Dust in corners is flicked into a robot's path by two of these, 400,000 a year. Design the body that holds the bristles. Datum: the turning axis and the floor.

The drive ends in a 5 mm square stub, between 12.3 and 7.5 mm height, with a hole in its end for a 2.2 mm screw. The gear case's underside is at 12.5 mm. The stub sits in an 11.2 mm hole in the chassis, above 10.5 mm, and a 13 mm hole in the belly cover, whose underside is at 8 mm.

Bristles come as bundles 1.8 mm thick and 42 mm long, straight for the first 8 mm and then drooping to the floor. Their tips should sweep a radius of 55 mm.

It turns at 150 rpm while the robot advances at 0.25 m/s, and no strip of floor should be skipped. It hits chair legs and cables all day, and the owner replaces it.

How many arms? A third of a turn at 150 rpm takes 0.13 s, in which the robot moves 33 mm; with two arms it would move 50 mm. Only the bristles' outer ends lie on the floor, so three arms narrow the gaps but do not close them at full speed. That wish is missed in a single pass.

The body is soft TPU, injection moulded over the three bundles, so that the arms bend at a chair leg instead of breaking. Each arm is a slim cone, a little over 3 mm thick, that grips the bundle's straight 8 mm.

The hub is a flat disc of 11.5 mm radius just under the belly. A neck about 11 mm across rises through both holes and ends at 11.8 mm, 0.7 mm below the gear case. Its 5.1 mm square socket takes the torque over 4.3 mm of the stub's length.

One screw from below holds it. The head sits in a recess under 1.6 mm of material, away from the floor, and the owner needs only a screwdriver.

The model, in FreeCAD:

```python
"""Side brush. A soft hub with three arms, moulded over the tufts."""

import math
import FreeCAD as App
import Part
from FreeCAD import Vector

DRAFT = 0.6
GATE_SINK = 0.7  # room for the vestige of a gate
SMALL_CLEAR = 2.5
BRUSH_ARMS = 3
TUFT_Z = 5.6
BRUSH_ARM_L, TUFT_ROOT = 21, 13
SIDE_Z = 14
SIDE_SQUARE = 5
BRUSH_HUB_Z = SIDE_Z - 1.5 - GATE_SINK  # the gate on the hub's top clears the case


def rounded_square(half, r, z):
    """A square wire about the z axis with corners of radius r."""
    c = half - r
    mid = c + r * math.sqrt(0.5)
    edges = []
    for i in range(4):
        turn = App.Rotation(Vector(0, 0, 1), 90 * i)
        a, b, m, e = [turn.multVec(Vector(x, y, z)) for x, y in ((half, -c), (half, c), (mid, mid), (c, half))]
        edges += [Part.LineSegment(a, b).toShape(), Part.Arc(b, m, e).toShape()]
    return Part.Wire(edges)


def turned(*corners):
    """Revolves a section of corners (r, z) about z."""
    points = [Vector(r, 0, z) for r, z in corners]
    section = Part.Face(Part.makePolygon(points + points[:1]))
    return section.revolve(Vector(0, 0, 0), Vector(0, 0, 1), 360)


half, low, top = SIDE_SQUARE / 2 + 0.05, TUFT_Z - 1.8, TUFT_Z + 1.8
hub = turned((SMALL_CLEAR / 2, TUFT_Z + 0.3), (2.5, TUFT_Z + 0.3), (2.6, low), (9, low), (11.5, TUFT_Z), (11, top), (5.5, top), (5.3, BRUSH_HUB_Z), (SMALL_CLEAR / 2, BRUSH_HUB_Z))

arm = Part.makeCone(1.75, 1.6, BRUSH_ARM_L - 8, Vector(8, 0, TUFT_Z), Vector(1, 0, 0))
tuft = Part.makeCylinder(0.9, BRUSH_ARM_L - TUFT_ROOT, Vector(TUFT_ROOT, 0, TUFT_Z), Vector(1, 0, 0))
angles = [360 / BRUSH_ARMS * i for i in range(BRUSH_ARMS)]
arms = [arm.rotated(Vector(0, 0, 0), Vector(0, 0, 1), angle) for angle in angles]
tufts = [tuft.rotated(Vector(0, 0, 0), Vector(0, 0, 1), angle) for angle in angles]

z0, z1 = SIDE_Z - 1.7, 7.5
inset = (z0 - z1) * math.tan(math.radians(DRAFT))
socket = Part.makeLoft([rounded_square(half - inset, 0.5 - inset, z1), rounded_square(half, 0.5, z0)], True, True)

brush = hub.multiFuse(arms).removeSplitter()
for tool in tufts + [socket]:
    brush = brush.cut(tool)

result = brush.removeSplitter()
Part.show(result)
```
